The robot's hull is forked at the front, and the water monitor stands in the slot. Design the upright wall on each side of that slot; we need 120 a year.

Coordinates are y rearward and z up from the ground, in mm. The wall closes the hull along these lines: floor at z 172 from y -348 to -500; chin up to (-600, 224); front plate at y -600 up to z 378; lid up to (-450, 471); cover seal up to (-348, 500). The 4 mm steel slot wall ends at y -348.

The monitor's seat is welded to the inner face at z 279 to 289, from y -500 to -352. The jet pushes back with 1,600 N at z 545, shared by two sides. A tow bracket pulls each side forward with 1,250 N at z 224, through M8 bolts at (-574, 261) and (-551, 261). They screw into DIN 929 weld nuts on the wall's other face, inside the closed hull. It works outdoors, in water and heat.

Every edge is a weld seam or a seal line, so the outline follows the neighbours and the real choice is the plate. I take S235, which welds easily to the rest of the hull, in 4 mm like the slot wall.

The jet's moment about the seat is 1,600 × 0.261 = 418 N m, or 209 N m a side. Over the 148 mm seam, a 4 mm plate has a section modulus of 4 × 148² / 6 = 14,600 mm³, which gives 14 MPa. The tow pull passes 37 mm below the bolts, which stand 23 mm apart, so each bolt brings 625 N forward and 1,250 × 37 / 23 = 2,010 N up or down. Together that is 2,110 N, which the bolt passes to its nut's weld: 40 mm of seam with a 2 mm throat takes 2,110 / (40 × 2) = 26 MPa. Both are low.

The plate is laser cut flat, with two 10.5 mm holes for the tow bolts' weld nuts, with a tolerance of +0.1. The nuts' centring collars measure 10.5 mm, so the usual 9 mm clearance hole for M8 would be 1.5 mm too small, and the nuts couldn't seat. The plate has no folds, so the same piece serves left and right. It is painted after the hull is welded.

The model, in CadQuery:

```python
"""Slot side. The brief's y and z are x and y here, from the same origin, and the thickness runs along z."""

import math
import cadquery as cq

NUT_HOLE = 10.5  # +0.1; takes the centring collar of a DIN 929 M8 weld nut
HULL_T = 4
FLOOR_Z = 172
SLOT_Y = -352
PRONG_Y = -600
CHIN_Y = -500
CHIN_Z = 224
PRONG_TOP = 378
LID_Y = -450
RIM_GAP = 11
TOW_BOLTS = [(-574, 261), (-551, 261)]
COVER_T = 1.5
CREASE = (-342, 515)
DECK_SLOPE = 0.29


def deck_z(y):
    return CREASE[1] + DECK_SLOPE * (y - CREASE[0])


def deck_rim(y):
    """The hull's edge under the deck."""
    return y, deck_z(y) - (COVER_T + RIM_GAP) * math.hypot(1, DECK_SLOPE)


PRONG_OUTLINE = [(CHIN_Y, FLOOR_Z), (PRONG_Y, CHIN_Z), (PRONG_Y, PRONG_TOP), deck_rim(LID_Y)]

side = (
    cq.Workplane("XY")
    .polyline([*PRONG_OUTLINE, deck_rim(SLOT_Y + HULL_T), (SLOT_Y + HULL_T, FLOOR_Z)])
    .close()
    .pushPoints(TOW_BOLTS)
    .circle(NUT_HOLE / 2)
    .extrude(HULL_T)
)

result = side
```
